Each corner of a four-post vehicle lift needs an upright that guides the end of a cross beam and carries its load to the floor; 450 a year are of this plain kind. Measured from the upright's open face and its centre plane, the beam end reaches 125 mm in and is 129 mm wide over its pins, and guide blocks slide on the open face from 60 to 95 mm either side of centre. The upright fills the 2,500 mm between a base plate and a 234 × 160 mm top plate, from which up to 51 kN hangs, either on a rope 19 mm in from the open face and 31.5 mm to one side of the centre plane, or on a lock ladder 87.5 mm in and on the centre plane. The workshop is wet and salty, and the press brake bends up to 2.5 m.

The upright has to be open on one side yet stiff, so it is a lipped channel, 204 × 140 mm, bent from 5 mm S355. The blank is laser-cut, takes four bends of 8 mm inside radius on the press brake, and is powder-coated.

The 36 mm lips leave a mouth of 132 mm, which passes the pins with 1.5 mm each side. They also give the guide blocks about 23 mm of flat face. Inside, 135 mm of depth leaves 10 mm behind the beam end.

The section's centroid lies about 87 mm from the open face, so a load on the ladder presses almost straight down: 51 kN / 2,590 mm² = 20 MPa. On the rope, 68 mm in front of the centroid and 31.5 mm to one side of it, bending adds about 44 + 8 = 52 MPa at a lip, which makes 72 MPa in all. Both are low for S355. The full 2,500 mm is the longest bend the brake can make, so the column needs no joint.

CAD program (FreeCAD, mm):

```python
"""Column."""

import FreeCAD as App
import Part
from FreeCAD import Vector

COLUMN_W, COLUMN_D, COLUMN_H, COLUMN_LIP = 204, 140, 2500, 36
SHEET_T, BEND_R = 5, 8
LIP_X = COLUMN_W / 2 - COLUMN_LIP


def rounded_box(width, depth, y, radius):
    box = Part.makeBox(width, depth, COLUMN_H, Vector(-width / 2, y, -COLUMN_H / 2))
    upright = [e for e in box.Edges if e.BoundBox.ZLength > COLUMN_H / 2]
    return box.makeFillet(radius, upright)


inside = rounded_box(COLUMN_W - 2 * SHEET_T, COLUMN_D - 2 * SHEET_T, SHEET_T, BEND_R)
opening = Part.makeBox(
    2 * LIP_X, 4 * SHEET_T, COLUMN_H, Vector(-LIP_X, -2 * SHEET_T, -COLUMN_H / 2)
)

result = rounded_box(COLUMN_W, COLUMN_D, 0, BEND_R + SHEET_T).cut(inside).cut(opening)
Part.show(result)
```
